We need a part that keeps a ball bearing in its seat, inside the base and shoulder joints of a robot arm; 2,000 a year. The bearing (30 × 42 × 7 mm) locates the motor shaft along its axis. Allow 300 N of push from the gear, toward the motor; the bearing spring pushes the other way, into the seat.

Take the bearing's rear face as zero, positive toward the motor. The bearing lies flush with the floor of a recess 56 mm across and 3 mm deep. In that floor are three M2.5 threads, 5.5 mm deep, on a 48 mm circle at 60°, 180° and 300°. The shaft's collar, 33.5 mm across, passes through the middle and turns at about 2,500 rpm with the inner ring. Touch only the outer ring. The motor's windings begin at 4 mm, and nothing may come within 1 mm of them. The space is dry, with some grease.

With 3 mm of height for plate and screw heads, a flat ring is enough. I cut it by laser from 1.52 mm stainless sheet, which needs no tool and no coating.

The ring is 55 mm outside, so it drops into the 56 mm recess with 0.5 mm all round. Its 38 mm bore overlaps the bearing's outer edge by 2 mm and clears the turning collar by 2.25 mm. Three 2.9 mm holes match the threads.

Each screw takes 100 N, about 4 mm from where the bearing pushes. If 12 mm of ring works at each screw, the bending stress is 400 / (12 × 1.52² / 6) = 87 MPa, well below the steel's yield of about 200. Low button heads, 1.4 mm high, end at 2.92 mm, which leaves just over 1 mm to the windings. An M2.5 × 6 screw reaches 4.5 mm into the thread.

CAD program (CadQuery, mm):

```python
"""Retaining plate 25."""

import cadquery as cq

CLEARANCE = {2.5: 2.9, 3: 3.4, 4: 4.5, 5: 5.5, 6: 6.6, 8: 9}
SMALL = 2.5  # thread of brakes, boards and caps
RETAINER_T = 1.52
POST_ANGLES = (60, 180, 300)

bearing_d = 42
retainer_d = 55
retainer_pcd = 48

result = (
    cq.Workplane("XY")
    .circle(retainer_d / 2)
    .circle((bearing_d - 4) / 2)
    .extrude(RETAINER_T)
    .faces(">Z")
    .workplane(origin=(0, 0, RETAINER_T))
    .polarArray(retainer_pcd / 2, POST_ANGLES[0], 360, len(POST_ANGLES))
    .hole(CLEARANCE[SMALL])
)
```
